- Covers the left edge of a connector channel, and holds a photo sensor over a shuttle's nest beyond the channel's end.
- Datum: the track's left side (x = 0), its inlet end (y = 0, positive toward the nest) and its top (z = 0).
- Track: the channel runs from x 16 to 32. M4 threads at x 8, y -188 and y -10.
- Connector pins pass upright at x 25.5 and must stay clear.
- A pusher slides 0.5 below z 0.
- A turning head starts at y -243.
- Sensor: on a seat 15 wide and 32 long, centred at y 21, from x 4 to 19. It looks straight down at x 18. Two M3 screws come from above at x 13.5, y 13 and 29, and end 3 mm below the seat.
- Load: 50 N from a hand leaning on the free end.
- 10 a year.

The nest has to stay open for the shuttle, so nothing can support the sensor from below. I let the cover run on past the track as a short cantilever.

It is a C45 strip, 19 x 267 x 4, laser cut, then drilled and countersunk. At 19 wide it laps the channel by 3 mm and stays 6 mm from the pins. It reaches 37 beyond the track, the far end of the sensor's seat. A 50 N push there gives 50 x 37 = 1,850 N mm on a 19 x 4 section, or 37 MPa.

The underside is flat, because the pusher passes only 0.5 below. Countersunk M4 heads keep the top smooth too. A 7 mm notch in the right edge opens the sensor's view at x 18. The two M3 threads are cut in the strip itself, which 4 mm allows, so no nut hangs down into the pusher's way.

The part in CadQuery (millimetres):

```python
"""Short cover. Its origin is the middle of its underside.

The sizes below are counted from elsewhere: there the track's left side is at x 24, its inlet end at y 188 and its top at z 117.
"""

import cadquery as cq


def both(half, middle=0):
    return middle - half, middle + half


CLEARANCE = {3: 3.4, 4: 4.5, 5: 5.5, 6: 6.6, 8: 9, 10: 11}
TRACK_X = 48
INLET_Y = 225
TRACK_LEFT, TRACK_TOP = TRACK_X - 24, 117
COVER_W = 19
COVER_T = 4
COVER_Y = (-42, INLET_Y)
COVER_TOP = TRACK_TOP + COVER_T
SEAT = cq.Vector(TRACK_LEFT + COVER_W / 2, sum(COVER_Y) / 2, TRACK_TOP)
SCREW_D = 4
SCREW_SPOTS = [(TRACK_X - 16, y) for y in (0, 178)]
SENSOR_X, SENSOR_Y = TRACK_LEFT, INLET_Y - 16
LENS_X = 18
SIGHT_X, SIGHT_W = (LENS_X - 2.5, LENS_X + 6), 7
SENSOR_SCREW_D = 3
SENSOR_SCREW_SPOTS = [(SENSOR_X + 13.5, y) for y in both(8, SENSOR_Y)]

top = cq.Workplane("XY", origin=(0, 0, COVER_TOP))

# For ISO 10642 heads.
cover = (
    cq.Workplane("XY", origin=SEAT.toTuple())
    .box(COVER_W, COVER_Y[1] - COVER_Y[0], COVER_T, centered=(True, True, False))
    .copyWorkplane(top)
    .pushPoints(SCREW_SPOTS)
    .cskHole(CLEARANCE[SCREW_D], 2 * 1.15 * SCREW_D, 90)
)

window = (
    cq.Workplane("XY", origin=(SENSOR_X, SENSOR_Y, TRACK_TOP))
    .center(sum(SIGHT_X) / 2, 0)
    .rect(SIGHT_X[1] - SIGHT_X[0], SIGHT_W)
    .extrude(10)
    .edges("|Z")
    .fillet(2)
)

cover = (
    cover.cut(window)
    .copyWorkplane(top)
    .pushPoints(SENSOR_SCREW_SPOTS)
    .hole(SENSOR_SCREW_D)
)

result = cover.translate(-SEAT)
```
